Rear cover for an outdoor screwjack's motor and switches. The jack hangs tail down, 27 to 66 degrees off level, with its -y side lowest. Datum: screw axis, z rearward from the gearbox's rim.

The rim is 78 wide, y -55 to 90, R25. A 3 mm foam seal lies on it, to be squeezed to 2 mm. Inside that seal a plate, 72.4 x 139.4 with R22.2, stands 4 mm proud and can centre the cover. Three pillars with M4 threads end at z 89.5, at (±29, 64) and (0, -45).

It must clear the 48 mm motor at (0, 52.8), up to z 70, its 20 mm magnet wheel up to z 82, and the screw's 8 mm tail up to z 86. The limit switches and their bracket take up x -31 to 1 and y -36 to 40, up to z 86. Their cam rides on the tail, within x ±8.4 and y -14 to 9, and reaches z 87.3 when the jack is run in to its stop. One 5.5 mm lead comes in through an M12 gland, 22 mm high. Sun, rain and -30 to +45 °C; 25 a year.

A deep box at 25 a year doesn't pay for a mould, and in folded metal the 25 mm corners would be hard. I have it sintered from black PA12, which needs no tool and no draft.

Outside it follows the rim, 78 x 145, and is 90 mm deep. Walls are 2.5 mm. The end's inner face lands on the pillars at z 89.5, so the screws pull against metal and the foam stops at 2 mm. That leaves 3.5 mm behind the screw's tail, and 2.2 mm behind the switches' cam at its furthest. The open edge goes over the plate with 0.3 mm a side, and is chamfered to find it.

The gland sits at (19, -26), beside the motor, in a well 20 mm across and 14 mm deep. Only 8 mm of it then sticks out to be knocked. The well's own wall is 2.5 mm too.

Water that gets in runs to the lowest corner, at the end face on the -y side. A 3 mm drain is there. Its edge lies 3 mm off the side wall, so at 27 degrees a puddle up to 1.8 mm deep stays in the corner, short of the pillar.

The part in CadQuery (millimetres):

```python
"""Jack cover."""

import cadquery as cq

HOUSING_W, HOUSING_Y, HOUSING_R, HOUSING_L = 78, (-55, 90), 25, 172
GEARBOX_L = 80
JACK_COVER_T = 2.5
PILLARS = [(-29, 64), (29, 64), (0, -45)]
JACK_GLAND_AT = (19, -26)
GLAND_WELL = (20, 14)
JACK_GASKET_SET = 2
CLEAR = {2: 2.4, 3: 3.4, 4: 4.5, 5: 5.5, 6: 6.6, 8: 9, 10: 11, 12: 13.5}
LEAD_IN = 0.5


def make_jack_cover():
    """Its rim lies on z = 0, 2 mm behind the gearbox's, and z runs forward here, so the end's outer face is at z = -90. The cable gland sits in a well."""
    depth = HOUSING_L - GEARBOX_L - JACK_GASKET_SET
    cover = (
        cq.Workplane("XY", origin=(0, sum(HOUSING_Y) / 2, 0))
        .rect(HOUSING_W, HOUSING_Y[1] - HOUSING_Y[0])
        .extrude(-depth)
        .edges("|Z")
        .fillet(HOUSING_R)
        .faces("<Z")
        .edges()
        .fillet(5)
        .faces(">Z")
        .shell(-JACK_COVER_T)
    )
    rim = cover.faces(">Z").val().innerWires()[0]
    cover = cover.newObject(rim.Edges()).chamfer(LEAD_IN)

    gland_boss = (
        cq.Workplane("XY", origin=(0, 0, JACK_COVER_T - depth))
        .moveTo(*JACK_GLAND_AT)
        .circle(GLAND_WELL[0] / 2 + JACK_COVER_T)
        .extrude(GLAND_WELL[1])
    )
    return (
        cover.union(gland_boss)
        .copyWorkplane(cq.Workplane("XY", origin=(0, 0, -depth)))
        .pushPoints(PILLARS)
        .circle(CLEAR[4] / 2)
        .cutBlind(JACK_COVER_T)
        .pushPoints([JACK_GLAND_AT])
        .circle(GLAND_WELL[0] / 2)
        .cutBlind(GLAND_WELL[1])
        .pushPoints([JACK_GLAND_AT])
        .circle(12.4 / 2)
        .cutBlind(GLAND_WELL[1] + JACK_COVER_T)
        .pushPoints([(-12, HOUSING_Y[0] + 7)])  # drain
        .circle(3 / 2)
        .cutBlind(2 * JACK_COVER_T)
    )


result = make_jack_cover()
```
